Needed: a shaft that carries torque along the inside of a robot's forearm, from a gear at the rear to a reducer in the nose. Another shaft, 30 mm thick, turns independently through its middle.

Levels run forward from the rear end of the gear's bore.

- Gear: bore 49.88 mm from 0 to 27 mm, with an 8 mm keyway. It is pressed on and stays. A bearing fills the space behind 0.
- Reducer input: bore 49.94 mm from 677 to 722 mm, with an 8 mm keyway. The shaft slides into it.
- Just ahead of the gear the shaft passes a 78 mm hole.
- Torque: up to 60 N m, reversing, at up to 1,500 rpm.
- Dry, closed room. 300 a year.

The 30 mm shaft inside decides the form: a tube. A bore of 38 mm leaves 4 mm all round it, and an outside of 50 mm suits both hubs.

At 60 N m such a tube is stressed to only about 4 MPa in shear and twists by less than 0.1° over its length. The keyways are the thin places. They are 4 mm deep and leave 2 mm of wall, so they are kept short: 20 mm at the gear and 32 mm at the reducer. C45 is strong enough for the keys' pressure without hardening.

The tube is sawn from drawn stock to 719 mm, which leaves 2 mm to the bearing behind and 1 mm to the reducer's shoulder. Only the last 48 mm at each end are ground, to 49.9 mm. That is 0.02 mm tight in the gear and 0.04 mm free in the reducer. The rest stays as drawn, and small cones at the tips lead the hubs on. Ordinary drawn tube may come 0.2 mm under size, which would leave nothing to grind, so it is ordered at 50.0 to 50.4 mm outside and straightened to 0.1 mm before grinding.

The part in CadQuery (millimetres):

```python
"""J4 drive shaft, which points forward along z. The rear end of the gear's bore, the brief's 0, lies at z = -142."""

import cadquery as cq

KEYS = {8: (7, 4, 3.3)}
KEY_FIT = 0.02


def cut_keyseat(body, *keyways):
    """Closed keyways in a shaft."""
    for shaft_d, width, length, z in keyways:
        floor = cq.Plane(origin=(shaft_d / 2 - KEYS[width][1], 0, z), xDir=(0, 0, 1), normal=(1, 0, 0))
        body = body.cut(cq.Workplane(floor).slot2D(length, width - KEY_FIT).extrude(width))
    return body


GROUND = 0.1
QUILL_SEAT = 48


def quill_round(d, bore, start, end):
    seat = d - GROUND
    return (
        cq.Workplane("XZ")
        .polyline([
            (bore / 2, start),
            (seat / 2 - 0.35, start),
            (seat / 2, start + 1),
            (seat / 2, start + QUILL_SEAT),
            (d / 2, start + QUILL_SEAT),
            (d / 2, end - QUILL_SEAT),
            (seat / 2, end - QUILL_SEAT),
            (seat / 2, end - 1),
            (seat / 2 - 0.35, end),
            (bore / 2, end),
        ])
        .close()
        .revolve(360, (0, 0, 0), (0, 1, 0))
    )


shaft = quill_round(50, 38, -140, 579)
shaft = cut_keyseat(shaft, (50 - GROUND, 8, 20, -127), (50 - GROUND, 8, 32, 558))

result = shaft
```
